Two people lift a 70 kg underwater vehicle, one at each end. This is the grip at the bow.

- It stands on a flat vertical plate, 9.5 mm thick. Datum: the middle of the plate's front face.
- Two stainless M8 countersunk screws, 25 mm long, come through the plate from behind, 69 mm to each side of the datum.
- It must carry 2,000 N upward at the grip.
- Room for a gloved hand: 100 mm wide and 32 mm deep.
- It may reach 65 mm ahead of the plate.
- It meets quays and boats first, in salt water.
- Quantity: 25 a year.

A flat loop can be milled from 24 mm aluminium plate, with its edges rounded from both sides. At 25 a year that needs no tooling, and a solid bar stands up to knocks against a quay.

The loop is 158 mm wide and reaches 56.5 mm forward. Its bar is 20 mm wide, which leaves an opening of 118 x 36 mm for the glove. Edges of R6 keep it kind to the hand.

The 24 mm side stands upright, in the direction of the load. The grip's middle is 46.5 mm from the plate, so each leg sees 1,000 x 0.0465 = 46.5 N m; with the rounded corners and the screw hole taken off, that is 29 MPa. Prying over the leg's 12 mm half height pulls its screw with 3.9 kN, about 106 MPa. The threads are 18 mm deep, for the 15.5 mm that the screws reach in.

Bare aluminium corrodes in salt water, and fastest in the threads round the stainless screws. So the loop is painted all over before it is fitted, on an epoxy primer, with only its threads masked. The screws are set in insulating paste, which keeps the water out of the threads. Paint that a quay knocks off has to be touched up.

CAD program (CadQuery, mm):

```python
"""Nose handle."""

import cadquery as cq

NOSE_SEAT = -149
PLATE_T = 9.53
PLATE_HALF = 80
GRIP_FRONT, GRIP_BAR, GRIP_T, GRIP_CORNER, GRIP_ROUND = -215, 20, 24, 28, 6
PITCH = {8: 1.25}  # ISO 261 coarse
POINT = 0.18  # height of a 140 degree drill point, over its diameter


def tapped(m, depth):
    """A blind tapped hole, running from the origin along -X."""
    drill_d = round(m - PITCH[m] + 0.001, 1)
    drill_depth = depth + 2 * PITCH[m]
    return (
        cq.Workplane("XY")
        .polyline([
            (0, 0),
            (0, m / 2),
            (-depth, m / 2),
            (-depth, drill_d / 2),
            (-drill_depth, drill_d / 2),
            (-drill_depth - POINT * drill_d, 0),
        ])
        .close()
        .revolve(360, (0, 0, 0), (1, 0, 0))
    )


GRIP_LEG, GRIP_ROOT = PLATE_HALF - GRIP_BAR / 2 - 1, NOSE_SEAT - PLATE_T


def grip_plan():
    """The nose handle's loop; the legs end at x = 0."""
    reach, half = GRIP_ROOT - GRIP_FRONT, GRIP_LEG + GRIP_BAR / 2
    inner_reach, inner_half = reach - GRIP_BAR, half - GRIP_BAR
    r, inner_r = GRIP_CORNER, GRIP_CORNER / 2
    return (
        cq.Workplane("XY")
        .moveTo(0, half)
        .lineTo(r - reach, half)
        .tangentArcPoint((-r, -r))
        .lineTo(-reach, r - half)
        .tangentArcPoint((r, -r))
        .lineTo(0, -half)
        .lineTo(0, -inner_half)
        .lineTo(inner_r - inner_reach, -inner_half)
        .tangentArcPoint((-inner_r, inner_r))
        .lineTo(-inner_reach, inner_half - inner_r)
        .tangentArcPoint((inner_r, inner_r))
        .lineTo(0, inner_half)
        .close()
    )


grip = grip_plan().extrude(GRIP_T / 2, both=True)
grip = grip.faces("|Z").edges("not >X").fillet(GRIP_ROUND)

# masked when the loop is painted; the screws go in with insulating paste
for s in (-1, 1):
    grip = grip.cut(tapped(8, 18).translate((0, s * GRIP_LEG, 0)))

result = grip
```
